A quadcopter's battery slides into a plastic bay and must neither rattle nor creep out in flight. Something soft in the bay's roof has to press on it.

There is a pocket for it in the roof: 9.8 x 15.2 mm with 1 mm corner radii, 1.2 mm deep. From the pocket's ceiling to the top of a new battery is 2.1 mm. An old battery swells and leaves only 1.3 mm. The battery weighs 17 g and is pushed in by hand, across the pad's face, many times a week. The pad should stay in its pocket when the battery is pulled out. We build 10,000 aircraft a year, with one pad in each.

The gap changes from 2.1 to 1.3 mm over the battery's life, so the pad needs a long, soft squeeze. Self-adhesive foam strip gives that, and a steel-rule die cuts it cheaply.

I choose 3 mm foam. A new battery presses it by 0.9 mm, or 30 %, and a swollen one by 1.7 mm, or 57 %. Foam of 2 mm would not touch a new battery at all.

In plan it is 9.4 x 14.8 mm with 1 mm corners, which leaves 0.2 mm all round in the pocket. The adhesive therefore takes the sideways drag first as the battery slides, besides keeping the pad from dropping; the pocket's walls stop the pad if it shifts by that 0.2 mm. How firmly it holds the battery in a crash depends on the foam's grade and has to be tested.

The part in build123d (millimetres):

```python
"""Battery pad."""

from build123d import *

BATTERY_PAD = (9.4, 14.8, 3)
PAD_CORNER = 1


def pad(length, width, thickness):
    with BuildPart() as foam:
        with BuildSketch():
            RectangleRounded(length, width, PAD_CORNER)
        extrude(amount=thickness)
    return foam.part


result = pad(*BATTERY_PAD)
```
